- Turns the load inside a vacuum chamber. A nodding cup drives it through a slanted crank pin.
- Datum: load-side tip, 0. The hub there is 20 long, bore 8, keyway 3 × 1.4; the housing starts at 24.
- Front bearing, bore 10, at 27 to 35; the shaft must float in it. Rear bearing, bore 17, at 64.3 to 76.3, held by a DIN 471 ring; it takes 138 N toward the tip.
- Crank axis: 15° to the main axis, crossing it at 94. Along it from there: bearings of bore 10 at 2 to 10 and 21 to 29, an 11 mm spacer between, a DIN 471 ring behind, the cup's floor at 31.5.
- Crank forces: 683 N at 25 and 271 N opposed at 6, turning with the shaft. Torque 4 N m; 60 N sideways at the hub.
- 440C bearings; 300 °C bake, ultra-high vacuum.
- 300 a year.

The crank pin decides the strength. At its shoulder the moment is 683 × 23 − 271 × 4 = 14,600 N mm, which puts 149 MPa into the 10 mm journal. 17-4PH carries that, and it expands almost like the 440C rings, so journals 0.005 mm under their bores stay free in the bake.

Shaft and crank are cut from one bar, with no joint to slip: the main axis is turned first, then the pin in an angled fixture, and the journals are ground.

A 22 mm arm forms the collar that pushes on the rear bearing. It ends square to the crank axis, 2 mm short of the first crank bearing. The front shoulder stands 0.5 mm off its bearing, so the shaft can float. The pin ends 0.6 mm short of the cup's floor. A 2 mm hole under the key seat lets trapped gas out and takes a punch to lift the key.

The part in OpenSCAD (millimetres):

```openscad
// Output shaft. Shaft and slanted crank pin, cut from one bar.
// The load-side tip, the brief's datum, lies at z = -35 here: add 35 to a z for the brief's place.

$fn = 96;
eps = 0.01;

LEAD = 0.5;
BOSS_Z = -11;
FRONT_Z = -8;
BARREL_Z = 31.5;
END_D = 8;
END_PROUD = 24;
END_CHAMFER = 1;
STEP_R = 0.8;
CENTRE_D = 3;
KEY_W = 3;
KEY_L = 18;
KEY_DEPTH = 1.8;
KEY_SETBACK = 3;
KEY_ANGLE = 60;
KEY_SEAT_W = KEY_W - 0.02;  // P9
KEY_HOLE_D = 2;  // vents the seat, and takes a punch to lift the key
CENTRE_DEPTH = CENTRE_D / 2 / tan(30);
OUT_TIP_Z = BOSS_Z - END_PROUD;
OUT_KEY_Z = OUT_TIP_Z + KEY_SETBACK + KEY_L / 2;
B6000 = [10, 26, 8];
B6203 = [17, 40, 12];
MAIN_W = B6000[2];
REAR_W = B6203[2];
SLIP = 0.005;
JOURNAL_D = B6000[0] - SLIP;
REAR_D = B6203[0] - SLIP;
JOURNAL_LEAD = 0.15;
SHOULDER_D = 12.5;
RING_10 = [9.6, 1, 1.8, 3.3, 1.5];  // DIN 471
RING_17 = [16.2, 1, 2.3, 3.8, 1.7];  // DIN 471
SHAFT_GROOVE_W = 1.1;
SPIGOT_L = 8;
LIP_H = 2.5;
LIP_Z = BARREL_Z + SPIGOT_L;
BODY_END_Z = LIP_Z + LIP_H;
REAR_Z = 29.3;
COLLAR_Z = REAR_Z + REAR_W;
HALF_SPAN = 15;
BASE_H = 2;
CRANK_ANGLE = 15;
PIVOT_Z = BODY_END_Z + BASE_H + HALF_SPAN;
ARM_D = 22;
WAIST_Z = 3;
WAIST_L = 8;
JOURNAL_END_Z = FRONT_Z + MAIN_W + LEAD;  // the shaft floats in the front bearing; the rear one takes the air's thrust
PIN_S = 2;
CRANK_SPACER_L = 11;
CRANK_RING_S = PIN_S + 2 * MAIN_W + CRANK_SPACER_L;
PIN_END_S = CRANK_RING_S + 1.9;
OUT_STEP_Z = FRONT_Z - LEAD;

// Places its children in the frame of the slanted crank pin.
module crank() {
    translate([0, 0, PIVOT_Z]) rotate([0, CRANK_ANGLE, 0]) children();
}

// Revolves a half section, given as [diameter, z] corners, about z.
module turned(corners) {
    rotate_extrude() polygon([for (c = corners) [c[0] / 2, c[1]]]);
}

module band(outside, bore, z, width) {
    turned([[bore, z], [outside, z], [outside, z + width], [bore, z + width]]);
}

// Centre hole, key seat and the hole under it.
module shaft_end(tip_z, key_z) {
    turned([[0, tip_z - eps], [CENTRE_D, tip_z - eps], [CENTRE_D, tip_z], [0, tip_z + CENTRE_DEPTH]]);
    rotate([0, 0, KEY_ANGLE]) translate([END_D / 2 - KEY_DEPTH, 0, key_z]) rotate([0, 90, 0]) {
        linear_extrude(KEY_W) hull()
            for (side = [-1, 1])
                translate([side * (KEY_L - KEY_SEAT_W) / 2, 0]) circle(d = KEY_SEAT_W);
        translate([0, 0, -END_D]) cylinder(d = KEY_HOLE_D, h = END_D + eps);
    }
}

module pin() {
    difference() {
        turned([
            [0, -1], [SHOULDER_D, -1], [SHOULDER_D, PIN_S], [JOURNAL_D, PIN_S],
            [JOURNAL_D, PIN_END_S - JOURNAL_LEAD], [JOURNAL_D - 2 * JOURNAL_LEAD, PIN_END_S],
            [0, PIN_END_S]
        ]);
        band(SHOULDER_D, RING_10[0], CRANK_RING_S, SHAFT_GROOVE_W);
    }
}

module shaft() {
    difference() {
        turned(concat(
            [[0, OUT_TIP_Z], [END_D - 2 * END_CHAMFER, OUT_TIP_Z], [END_D, OUT_TIP_Z + END_CHAMFER]],
            [for (a = [0 : 5 : 90])
                [END_D + 2 * STEP_R * (1 - cos(a)), OUT_STEP_Z - STEP_R * (1 - sin(a))]],
            [[JOURNAL_D - 2 * JOURNAL_LEAD, OUT_STEP_Z], [JOURNAL_D, OUT_STEP_Z + JOURNAL_LEAD],
             [JOURNAL_D, JOURNAL_END_Z], [SHOULDER_D, JOURNAL_END_Z],
             [SHOULDER_D, WAIST_Z], [REAR_D, WAIST_Z + WAIST_L],
             [REAR_D, COLLAR_Z], [ARM_D, COLLAR_Z],
             [ARM_D, PIVOT_Z + HALF_SPAN], [0, PIVOT_Z + HALF_SPAN]]
        ));
        band(ARM_D, RING_17[0], REAR_Z - SHAFT_GROOVE_W, SHAFT_GROOVE_W);
        shaft_end(OUT_TIP_Z, OUT_KEY_Z);
        // slanted face of the arm
        crank() translate([-ARM_D, -ARM_D, 0]) cube([2 * ARM_D, 2 * ARM_D, 2 * HALF_SPAN]);
    }
}

union() {
    shaft();
    crank() pin();
}
```
